Three capacitors in a motion platform's 53 V supply each end in a fuse with an M6 thread on top, and one conductor must join the three fuses and take the cable lugs. The threads lie on a 52 mm radius, 120° apart, all at one height; terminals of the opposite pole stand on an 84 mm radius with 10 mm screw heads, and an insulating roof lies 14 mm above the fuse tops. Up to 100 A can flow at each fuse, the space is closed and without airflow, and we need 200 a year.

Copper keeps the loss low in a closed space. A flat triangular ring joins all three fuses in one piece and gives the current two ways round.

The band is 18 mm wide and 3 mm thick, or 54 mm². At 100 A that is 1.9 A/mm², and 2.9 A/mm² beside a screw hole. Between two terminals, 90 mm apart, the loss is about 0.3 W. At 3 mm thick it also leaves 11 mm under the roof for lugs and screw heads.

The outer corners have a 9 mm radius centred on the 6.6 mm holes, so each lug sits on an even ring of metal. The tips end 61 mm from the centre, 18 mm from the screw heads of the other pole. The open middle saves about 40 g of copper.

It is laser-cut from sheet, which needs no tool at 200 a year. Tumbling takes off the burrs, and tin plating keeps the contact faces from oxidising.

The model, in CadQuery:

```python
"""Plus bar."""

import cadquery as cq

CAN_R = 68
CAN_PITCH = 32
BUS_T = 3
BUS_W = 18
CLEAR = {2: 2.4, 3: 3.4, 4: 4.5, 5: 5.5, 6: 6.6, 8: 9, 10: 11, 12: 13.5, 20: 21}

PLUS_R = CAN_R - CAN_PITCH / 2


def make_plus_bar():
    window = (
        cq.Workplane("XY")
        .polygon(3, 2 * (PLUS_R - BUS_W))
        .extrude(BUS_T)
        .edges("|Z")
        .fillet(3)
    )
    return (
        cq.Workplane("XY")
        .polygon(3, 2 * (PLUS_R + BUS_W))
        .extrude(BUS_T)
        .edges("|Z")
        .fillet(BUS_W / 2)
        .cut(window)
        .faces(">Z")
        .workplane(origin=(0, 0, 0))
        .polarArray(PLUS_R, 0, 360, 3)
        .hole(CLEAR[6])
    )


result = make_plus_bar()
```
